- Hangs an air-hammer stylus under a rail block and links it to the drive belt.
- Datum: the middle of the block's downward face; y to the rear.
- Block: four M3 threads on 25 x 25, 4 deep.
- Stylus flange: 40 square and 15 thick, against the carriage's underside, centred on y = -10. Four M4 x 20 screws come up through it on 32 x 32; its round boss is 11.94 across and 2 high.
- Belt anchor plate: against a vertical face at y = 24.25, two M3 screws at x = -10 and -2, 3 below the datum.
- Switch flag: against a face at y = -30, two M3 screws at x = ±4, 3 below the datum.
- End stops: at each end of the travel a rubber buffer, 12 across, meets the carriage's side at x = ±20, y = -22; it reaches 2.75 below the datum.
- Loads: 92 N upward at the stylus axis, up to 275 times a second; 66 N at the belt.
- Dust and oil mist.
- One a head, 400 a year.

Everything here bolts to one small plate, so I mill it from aluminium flat bar: 40 mm wide, 54.25 mm long and 7 mm thick. The length simply joins the flag's face to the belt anchor's face.

The thickness has to serve three screws. The M4 stylus screws reach 5 mm into it. The M3 threads in both end faces run 3 mm below the top, with 4 mm beneath them. The block screws sit in counterbores 4.2 mm deep, so their heads lie below the surface and the stylus flange seats flat; 3.2 mm of a 6 mm screw enters the block's 4 mm thread.

A 12 mm hole takes the stylus boss with 0.06 mm play. It puts the stylus back in the same place after service and takes side knocks off the screws. The block screws go in first, since the flange covers some of them.

The model, in FreeCAD:

```python
"""Carriage. Its underside lies on z = 0, and the datum at z = 7."""

import math
import FreeCAD as App
import Part
from FreeCAD import Vector

FRONT = Vector(0, -1, 0)
BACK = Vector(0, 1, 0)
SIDES = (-1, 1)
PITCH = {3: 0.5, 4: 0.7, 5: 0.8, 6: 1}
CLEAR = {3: 3.4, 4: 4.5, 5: 5.5, 6: 6.6}
M3_CBORE = 6
CORNER_R = 1
RAIL_BEHIND_PIN = 10
MOUNT_Z, MOUNT_W, MOUNT_H, MOUNT_HOLES = 91, 40, 15, 32
PILOT_D = 12
X_RAIL = dict(long=220, w=15, h=10, pitch=40, holes=6, high=16, block_w=32, block_l=58.8, steel_l=43.4, grid=25, deep=4)
SEAT_DEPTH = 1
CARRIAGE_T = 7
CARRIAGE_Z = MOUNT_Z + MOUNT_H
BEAM_Z = CARRIAGE_Z + CARRIAGE_T + X_RAIL["high"] - SEAT_DEPTH
BELT_PITCH = 2
BELT_BACK = 0.38
TEETH = 20
PULLEY_R = TEETH * BELT_PITCH / (2 * math.pi)
X_PULLEY = (89, 34)
CLAMP_HOLES = 8
CLAMP_DROP = 18
BACKING_T = 3
SIDE_TAP = 6
ANCHOR = PULLEY_R + BELT_BACK + BACKING_T  # from the pulley's axis to the face that carries the clamp
X_CLAMP = -6
FLAG_HOLES = 8
CARRIAGE_FRONT, CARRIAGE_BACK, CARRIAGE_CBORE = -RAIL_BEHIND_PIN - MOUNT_W / 2, X_PULLEY[1] - ANCHOR, 4.2


def grid(a, b, x=0, y=0):
    return [(x + i * a / 2, y + j * b / 2) for i in SIDES for j in SIDES]


def blind_tap(d, deep, point, up):
    """A tapped hole from point, against up, drilled three pitches deeper."""
    core = Part.makeCylinder((d - PITCH[d]) / 2, deep + 3 * PITCH[d], point, -up)
    thread = Part.makeCylinder(d / 2, deep, point, -up)
    return thread.fuse(core).removeSplitter()


X_BLOCK_SCREWS = grid(X_RAIL["grid"], X_RAIL["grid"])
STYLUS_SCREWS = grid(MOUNT_HOLES, MOUNT_HOLES, 0, -RAIL_BEHIND_PIN)
CARRIAGE_SIDE_TAPS = [(Vector(x + s * holes / 2, y, BEAM_Z - CLAMP_DROP - CARRIAGE_Z), way) for x, y, holes, way in ((X_CLAMP, CARRIAGE_BACK, CLAMP_HOLES, BACK), (0, CARRIAGE_FRONT, FLAG_HOLES, FRONT)) for s in SIDES]

carriage = Part.makeBox(MOUNT_W, CARRIAGE_BACK - CARRIAGE_FRONT, CARRIAGE_T, Vector(-MOUNT_W / 2, CARRIAGE_FRONT, 0))
carriage = carriage.makeFillet(CORNER_R, [e for e in carriage.Edges if e.BoundBox.ZLength > CARRIAGE_T / 2])

for x, y in STYLUS_SCREWS:
    carriage = carriage.cut(Part.makeCylinder(4 / 2, CARRIAGE_T, Vector(x, y, 0)))
carriage = carriage.cut(Part.makeCylinder(PILOT_D / 2, CARRIAGE_T, Vector(0, -RAIL_BEHIND_PIN, 0)))

for x, y in X_BLOCK_SCREWS:
    carriage = carriage.cut(Part.makeCylinder(CLEAR[3] / 2, CARRIAGE_T, Vector(x, y, 0)))
    carriage = carriage.cut(Part.makeCylinder(M3_CBORE / 2, CARRIAGE_CBORE, Vector(x, y, 0)))

for point, way in CARRIAGE_SIDE_TAPS:
    carriage = carriage.cut(blind_tap(3, SIDE_TAP, point, way))

result = carriage
Part.show(result)
```
